A set screw has to clamp a thin aluminium sleeve onto a sensor without its turning end scoring the sleeve. Design the loose piece that goes between them.

Take the sleeve's axis as datum and measure outward along the hole. The sleeve's surface is at 4.55 mm. A smooth hole 4.2 mm wide leads from there to 7.5 mm, and from 7.5 to 16 mm the hole is tapped M5. The set screw is M5 x 6 and must end up inside 16 mm. Your piece is dropped in from the outside, through the thread, and has to slide freely.

The force is what a fitter gives a 2.5 mm hexagon key. Each gripper holds two, which makes 800 a year, and they see some coolant mist.

Brass is softer than the steel screw and does not rust in the mist. C360 is turned from rod and parted off.

The pin is 4 mm across, which leaves 0.2 mm in the 4.2 mm hole, and it also passes the M5 thread. It slides while the screw turns against its outer end, but it is round, and only friction keeps it from turning too. The screw's flat end, 3.5 mm across, drags at a mean radius of 1.17 mm; the pin touches the round sleeve along a line 3.4 mm long, which holds at only 0.85 mm. Dry, the pin can therefore turn with the screw and rub the sleeve. So the fitter puts a little grease on the screw's flat end, and none on the sleeve: that at least halves the drag, to the worth of 0.58 mm, and the sleeve is pressed and not rubbed.

At 5 mm long it reaches from 4.55 to 9.55 mm. The screw then ends at 15.55 mm, 0.45 mm below the mouth.

The end toward the sleeve has a 0.3 mm chamfer, so no sharp rim digs into the thin wall. The other end stays plain.

CAD program (build123d, mm):

```python
"""Clamping bolt. z = 0 is its end on the sleeve, 4.55 from the sleeve's axis; z points outward along the hole."""

from build123d import *

SEAM_EDGE = 0.3
CLAMP_BOLT_D, CLAMP_BOLT_L = 4, 5
ON_FLOOR = (Align.CENTER, Align.CENTER, Align.MIN)

with BuildPart() as bolt:
    Cylinder(CLAMP_BOLT_D / 2, CLAMP_BOLT_L, align=ON_FLOOR)
    chamfer(bolt.edges().sort_by(Axis.Z)[0], SEAM_EDGE)

result = bolt.part
```
